A servo motor's stator core is a welded stack of 48 sheets of 0.5 mm, whose height varies by 0.25 mm. One of these plates closes each end, and the housings seat on it. Core and plates together must measure 25.5 mm within 0.03 mm, square to the bore.

Sheets, in mm from the axis:

- 67 square, corners cut back to 21.3 with root radius 5; weld grooves 5 x 0.5 at top and bottom.
- Bore 32; twelve slots, the first at 15°, between teeth 4.8 wide. Slots run from radius 17 to a round end of radius 3.6 centred at 23.2; mouths 2 wide.
- M5 screws pass at (±29.2, ±16.6), and 5 mm slotted spring pins, 5.5 across when free, at (±16.6, +29.2).

Thin insulating film lines each slot and stands out at both ends; no edge may cut it. 10,000 a year.

Counting sheets can't hold 0.03 mm, so the end plates supply the correction: they are stamped with extra thickness, welded on with the stack and ground to length. Each ends at a nominal 0.75 mm. Mild steel DC01 stamps, welds and grinds easily, and two thin plates matter little to the magnetic circuit.

The outline, bore and weld grooves repeat those of the sheets, so the skin is continuous and the seams run through.

Grinding leaves sharp edges just where the film comes out. The slots are therefore 0.25 mm larger all round than those of the sheets, which keeps the edges off the film. They also run open into the bore, so no thin tooth tips are left to bend or burr under the wheel.

The pin holes are 5.3 mm instead of a press fit. The pins grip in the sheets, which close them to 5 mm, and so stand clear here; only on its way in is a pin squeezed through the first plate, by 0.2 mm.

The model, in FreeCAD:

```python
"""End lamination. Its upper face is the ground one"""

import FreeCAD as App
import Part
from FreeCAD import Vector
from math import cos, radians, sin, tan

FRAME = 67
HALF = FRAME / 2
SCALLOP, SCALLOP_R = 21.3, 5  # the corner reliefs that let a key reach the mounting bolts
EDGE_R = 1
TIE_X = 29.2
TIE_Y = 16.6
TIE_HOLE_D = 5.3
TIES = [(sx * TIE_X, sy * TIE_Y) for sx, sy in ((1, 1), (-1, 1), (-1, -1), (1, -1))]
COLUMNS = [(y, x) for x, y in TIES]  # the same places with x and y exchanged
PINS = [(x, y) for x, y in COLUMNS if y > 0]  # both above, so that neither housing goes on upside down
END_SHEET_T = 0.75
WELD_W, WELD_DEPTH = 5, 0.5
BORE_D, SLOTS, TOOTH_W = 32, 12, 4.8
SLOT_ANGLE = 360 / SLOTS
SLOT_CENTRE = 23.2
SLOT_R = SLOT_CENTRE * sin(radians(SLOT_ANGLE / 2)) - TOOTH_W / 2
SLOT_ANGLES = [SLOT_ANGLE * (k + 0.5) for k in range(SLOTS)]
END_SLOT_TOP, END_SLOT_PLAY = 15, 0.25  # the end laminations' slots are open and wider, so that no ground edge cuts a liner

ORIGIN, UP = Vector(0, 0, 0), Vector(0, 0, 1)


def figure(corners):
    """A closed outline through corners (x, y, radius)."""
    points = [Vector(x, y, 0) for x, y, _ in corners]
    arcs = []
    for i, corner in enumerate(points):
        radius = corners[i][2]
        before = (points[i - 1] - corner).normalize()
        after = (points[(i + 1) % len(points)] - corner).normalize()
        half_angle = before.getAngle(after) / 2
        setback = radius / tan(half_angle)
        middle = corner + (before + after).normalize() * (radius / sin(half_angle) - radius)
        arcs.append((corner + before * setback, middle, corner + after * setback))
    edges = []
    for i, arc in enumerate(arcs):
        edges.append(Part.LineSegment(arcs[i - 1][2], arc[0]).toShape())
        edges.append(Part.Arc(*arc).toShape())
    return Part.Face(Part.Wire(edges))


def both_sides(right):
    """A whole outline from its right half, which runs from the bottom to the top."""
    return right + [(-x, *rest) for x, *rest in reversed(right) if x]


def scalloped_corner():
    """The lower right corner of the body."""
    return [(SCALLOP, -HALF, EDGE_R), (SCALLOP, -SCALLOP, SCALLOP_R), (HALF, -SCALLOP, EDGE_R)]


def upper(corners):
    return [(x, -y, *rest) for x, y, *rest in reversed(corners)]


def waist_corners():
    """Front housing and stack: all four corners are scalloped."""
    return scalloped_corner() + upper(scalloped_corner())


def slot_half_width(x, inset=0):
    """Half a slot's width at x, between its two parallel-sided teeth."""
    flank = radians(SLOT_ANGLE / 2)
    return x * tan(flank) - (TOOTH_W / 2 + inset) / cos(flank)


def slot_shape(top, inset=0):
    """A pear-shaped slot along +X, from x = top outward."""
    touch = SLOT_CENTRE - (SLOT_R - inset) * sin(radians(SLOT_ANGLE / 2))
    a, b = slot_half_width(top, inset), slot_half_width(touch, inset)
    start, end = Vector(touch, b, 0), Vector(touch, -b, 0)
    sides = Part.makePolygon([start, Vector(top, a, 0), Vector(top, -a, 0), end])
    bottom = Part.Arc(end, Vector(SLOT_CENTRE + SLOT_R - inset, 0, 0), start).toShape()
    return Part.Face(Part.Wire(sides.Edges + [bottom]))


def lamination_corners():
    """The stack is the motor's skin; a shallow groove above and below takes its welds."""
    groove = [(0, WELD_DEPTH - HALF, 4), (WELD_W / 2, -HALF, 2)]
    return both_sides(groove + waist_corners() + upper(groove))


sheet = figure(lamination_corners()).extrude(UP * END_SHEET_T)

# the bore's seam is turned into a slot, so that it splits no tooth
bore = Part.makeCylinder(BORE_D / 2, END_SHEET_T).rotated(ORIGIN, UP, SLOT_ANGLES[0])
slot = slot_shape(END_SLOT_TOP, -END_SLOT_PLAY).extrude(UP * END_SHEET_T)
slots = [slot.rotated(ORIGIN, UP, angle) for angle in SLOT_ANGLES]
holes = [Part.makeCylinder(TIE_HOLE_D / 2, END_SHEET_T, Vector(x, y, 0)) for x, y in TIES + PINS]

result = sheet.cut([bore] + slots + holes)
Part.show(result)
```
